One side of a folding splice tray hangs on this bracket, inside an outdoor box. The tray must stop at 105 degrees open and stay there while someone works on it.

Datum: the pivot's axis at the tray's side face. The tray carries a 6 mm pivot, 4 mm long, and a 6 mm stud, 3.1 mm long, 19 mm from it. Shut, the stud stands 51 degrees ahead of plumb, toward the ports; open, 54 degrees behind. A spur on the stud's ports side gives a flank at 75 degrees to its path. Two bosses with 2.8 mm pilot holes stand 28.3 mm below the pivot, 6.9 mm inward, at ±13 mm along the box. The box's wall is 3.4 mm outside the datum at that level and 5.9 mm at the pivot. Plugged cables push the open tray back with up to 830 N mm, half of it here. -40 to +60 °C; 50,000 a year.

Bearing, stop and detent all lie in one 3 mm upright plate, because the wall leaves only 3.4 mm beside the tray. It is injection moulded in PC-ABS, and a single slide forms all three.

The pivot turns in a closed 6.3 mm hole. The stud runs in a curved slot whose end stops it at 105 degrees; the other end stays clear, so the shut tray does not hang on its stud.

Below the slot lies a spring arm, 10 mm deep at its root and 5.9 mm at its neck. The stud rides up its ramp, bends it down, and the nose snaps up behind the spur. It then holds 415 / 19 = 22 N. The arm is 2.6 mm thick, thinner than the plate, to pass clear of the wall. Its strain is estimated near 1%, so its life needs testing.

A slit frees the arm from the foot, and a rib 5 mm high beneath stiffens the foot there. Two screws hold it.

The part in OpenSCAD (millimetres):

```openscad
// Left tray bracket.

$fn = 96;

WALL = 2.8;
RIB_DRAFT = 0.6;
PIN_PLAY = 0.3;
RIM_X = 109;
CLEAR_D = 3.9;
TRAY = [184, 180, 35];
TRAY_X = TRAY[0] / 2;
PIVOT_Z = 45;
PIVOT_D = 6;
TRAY_OPEN = 105;
// the studs that stop the opened tray; the angle is ahead of plumb, when shut
STUD_ARM = 19;
STUD_ANGLE = 51;
SPUR_ANGLE = 75;
BRACKET_X = TRAY_X + 0.1;
BRACKET_Z = 16.7;
BRACKET_W = 64;
BRACKET_T = 3;
BRACKET_FOOT = 12;
BRACKET_RIB_T = 1.9;
BRACKET_RIB_H = 5;
BRACKET_HOLES = [for (y = [-13, 13]) [BRACKET_X - 7, y]];
// the spring arm that holds the tray open; heights at its root and neck
WINDOW_W = 38;
DETENT_H = [10, 5.9];
DETENT_T = 2.6;
DETENT_SLIT = 1.2;
NOSE_DEPTH = 1.8;
NOSE_GAP = 0.1;
NOSE_RAMP = 48;

eps = 0.01;

// [y, z] from the pivot of a point behind and outside a stud's centre, when the stud stands at that angle past plumb.
function by_stud(angle, back, out) =
    let (r = STUD_ARM + out)
    [r * sin(angle) - back * cos(angle), -r * cos(angle) - back * sin(angle)];

// The same, for a point on the flank of the stud's spur, or a gap behind it.
function on_spur(angle, out, gap = 0) =
    by_stud(angle, (PIVOT_D / 2 + gap - out * cos(SPUR_ANGLE)) / sin(SPUR_ANGLE), out);

// A block on a centred base, its four sides drafted inwards.
module drafted(size, h) {
    inset = 2 * h * tan(RIB_DRAFT);
    linear_extrude(h, scale = [1 - inset / size[0], 1 - inset / size[1]], slices = 1)
        square(size, center = true);
}

// The closed bearing, the curved slot at whose end the opened tray's stud stops, and the window round the detent's arm.
module bracket_holes() {
    opened = TRAY_OPEN - STUD_ANGLE;
    low = BRACKET_Z - PIVOT_Z;
    front = -WINDOW_W / 2;
    half = opened - PIN_PLAY / 2 / STUD_ARM * 180 / PI;
    tip = on_spur(opened, PIVOT_D / 2 - NOSE_DEPTH, NOSE_GAP);
    heel = on_spur(opened, PIVOT_D / 2 + 0.5, NOSE_GAP);
    root = low + DETENT_H[0];
    neck = low + DETENT_H[1];
    ramp = tip[0] - (tip[1] - neck) / tan(NOSE_RAMP);
    r = (PIVOT_D + PIN_PLAY) / 2;
    window_top = by_stud(half, 0, 0)[1];
    steps = 32;

    translate([BRACKET_X, 0, PIVOT_Z])
        rotate([90, 0, 90])
            difference() {
                translate([0, 0, -eps])
                    linear_extrude(BRACKET_T + 2 * eps) {
                        // bearing
                        circle(r);
                        // slot
                        polygon(concat(
                            [for (i = [-steps:steps]) by_stud(half * i / steps, 0, r)],
                            [for (i = [-steps:steps]) by_stud(-half * i / steps, 0, -r)]
                        ));
                        for (end = [-half, half])
                            translate(by_stud(end, 0, 0))
                                circle(r);
                        // window
                        translate([front, low - eps])
                            square([WINDOW_W, window_top - low + eps]);
                    }
                // thinner than the plate, to dip clear of the tub's wall
                translate([0, 0, -2 * eps])
                    linear_extrude(DETENT_T + 2 * eps)
                        polygon([
                            [front - eps, low - 2 * eps], [ramp, low - 2 * eps], [ramp, low],
                            [heel[0], neck], heel, tip, [ramp, neck], [-3, neck],
                            [front, root], [front - eps, root]
                        ]);
            }
}

module plate() {
    side = BRACKET_W / 2;
    top = PIVOT_Z + PIVOT_D + 0.5;
    intersection() {
        translate([BRACKET_X + BRACKET_T / 2, 0, BRACKET_Z])
            drafted([BRACKET_T, BRACKET_W], top - BRACKET_Z + eps);
        rotate([90, 0, 90])
            linear_extrude(RIM_X)
                polygon([
                    [-side, 0], [side, 0], [side, PIVOT_Z - 7],
                    [5, top], [-5, top], [-side, PIVOT_Z - 7]
                ]);
    }
}

module foot() {
    translate([BRACKET_X + (BRACKET_T - BRACKET_FOOT) / 2, 0, BRACKET_Z])
        drafted([BRACKET_FOOT + BRACKET_T, BRACKET_W], WALL);
}

// A slit frees the detent's arm from the foot; a rib beside it stiffens the foot
module slit() {
    r = DETENT_SLIT / 2 - 0.1;
    x = DETENT_SLIT / 2 - r;
    y = (WINDOW_W + DETENT_SLIT) / 2 - r;
    translate([BRACKET_X - DETENT_SLIT / 2, 0, BRACKET_Z - eps])
        hull()
            for (i = [-x, x], j = [-y, y])
                translate([i, j, 0])
                    cylinder(
                        h = WALL + 2 * eps,
                        r1 = r - eps * tan(RIB_DRAFT),
                        r2 = r + (WALL + eps) * tan(RIB_DRAFT)
                    );
}

module rib() {
    size = [BRACKET_RIB_T, BRACKET_W];
    translate([BRACKET_X - DETENT_SLIT - BRACKET_RIB_T / 2, 0, BRACKET_Z])
        hull() {
            mirror([0, 0, 1])
                drafted(size, BRACKET_RIB_H);
            // root, sunk into the foot
            drafted(size / 2, WALL / 2);
        }
}

module screw_holes() {
    for (p = BRACKET_HOLES)
        translate([p[0], p[1], BRACKET_Z - eps])
            cylinder(h = WALL + 2 * eps, d = CLEAR_D);
}

// For the right side; origin on the box's middle, under the pivot.
module bracket() {
    difference() {
        union() {
            plate();
            foot();
        }
        bracket_holes();
        slit();
        screw_holes();
    }
    rib();
}

mirror([1, 0, 0])
    bracket();
```
